- The upper of two coaxial finger knobs under a microscope stage, turned for hours at up to 40 N mm, and 60 N mm against the end stop.
- Datum: the top of its brass insert, z down. The insert is 12.5 mm across and 17 mm long, with a 16 mm foot from z 8.9 to its end.
- Two M3 set screws in the insert at z 11, 90 degrees apart, must stay reachable with a key.
- Below the insert, a hexagon nut 14 mm across flats sits at z 18.6 to 22.6. It should be hidden, yet take a socket from below.
- The lower knob's 16.5 mm collar starts at z 24.7 and its 25 mm grip at z 30.5.
- Wiped with 70% ethanol.
- 800 a year.

A fingertip grip that also hides a nut suggests a cup, open downwards. I mould it in ABS directly over the knurled insert, so no glue or press fit carries the torque.

The grip is 28 mm across and 18 mm high; 40 N mm then needs under 3 N at the rim. Its skirt ends at z 24.5, past the nut and 6 mm short of the lower grip, so fingers can tell the two apart. Inside it is about 23 mm wide, which leaves room for a socket.

The skirt is 2.4 mm thick, and its outside tapers at 0.75 degrees and its inside at 0.87, so thickness stays even within 0.04 mm and the part leaves the mould. Eighteen flutes, 0.6 mm deep, run out at the rim and draw along the same axis. Two 3.4 mm holes drilled through the skirt let the key reach the set screws.

The part in FreeCAD (millimetres):

```python
"""Y knob."""

from math import cos, radians, sin, tan
import FreeCAD as App
import Part
from FreeCAD import Vector

M3_CLEAR = 3.4
INSERT_D = 12.5
COLLAR_D, KNOB_WALL, KNOB_DRAFT = 16.5, 2.4, 0.75
Y_KNOB = {"d": 28, "h": 18, "collar": 6.5, "flutes": 18}
FLUTE_R, FLUTE_DEPTH = 2, 0.6
GRUB_ANGLES = (60, 150)
GRUB_DROP = 11


def polar(r, angle):
    return (r * cos(radians(angle)), r * sin(radians(angle)))


def section(*points):
    """Half the section of a turned piece, from (diameter, z) corners."""
    corners = [Vector(d / 2, 0, z) for d, z in points]
    return Part.Face(Part.makePolygon(corners + corners[:1]))


def circles(shape, z):
    """The circular edges at height z, smallest first."""
    edges = [e for e in shape.Edges if isinstance(e.Curve, Part.Circle) and abs(e.CenterOfMass.z - z) < 1e-5]
    return sorted(edges, key=lambda e: e.Curve.Radius)


def knob_blank(d, h, collar, flutes):
    """A fluted cup under a collar; origin on the collar's top, level with the insert's, but z up: depths are negative."""
    slope, rim = tan(radians(KNOB_DRAFT)), -collar - h
    knob = section(
        (INSERT_D, 0), (COLLAR_D, 0), (COLLAR_D + 2 * slope * collar, -collar), (d - 2 * slope * h, -collar), (d, rim),
        (d - 2 * KNOB_WALL, rim), (d - 2 * KNOB_WALL - 2 * slope * h, -collar - KNOB_WALL), (INSERT_D, -collar - KNOB_WALL)
    ).revolve(Vector(0, 0, 0), Vector(0, 0, 1), 360)
    knob = knob.makeFillet(1, [circles(knob, -collar - KNOB_WALL)[-1]])
    knob = knob.makeFillet(0.8, [circles(knob, -collar)[0]])
    knob = knob.makeFillet(0.5, [circles(knob, z)[-1] for z in (0, -collar)])
    flute = Part.makeCone(FLUTE_R, FLUTE_R + slope * (h + 1), h + 1, Vector(d / 2 + FLUTE_R - FLUTE_DEPTH, 0, rim))
    cutters = [flute.rotated(Vector(0, 0, 0), Vector(0, 0, 1), (i + 0.5) * 360 / flutes) for i in range(flutes)]
    return knob.cut(cutters).removeSplitter()


blank = knob_blank(**Y_KNOB)
d = M3_CLEAR
drop = GRUB_DROP

grubs = [Part.makeCylinder(d / 2, Y_KNOB["d"], Vector(0, 0, -drop), Vector(*polar(1, angle), 0)) for angle in GRUB_ANGLES]
result = blank.cut(grubs).removeSplitter()
Part.show(result)
```
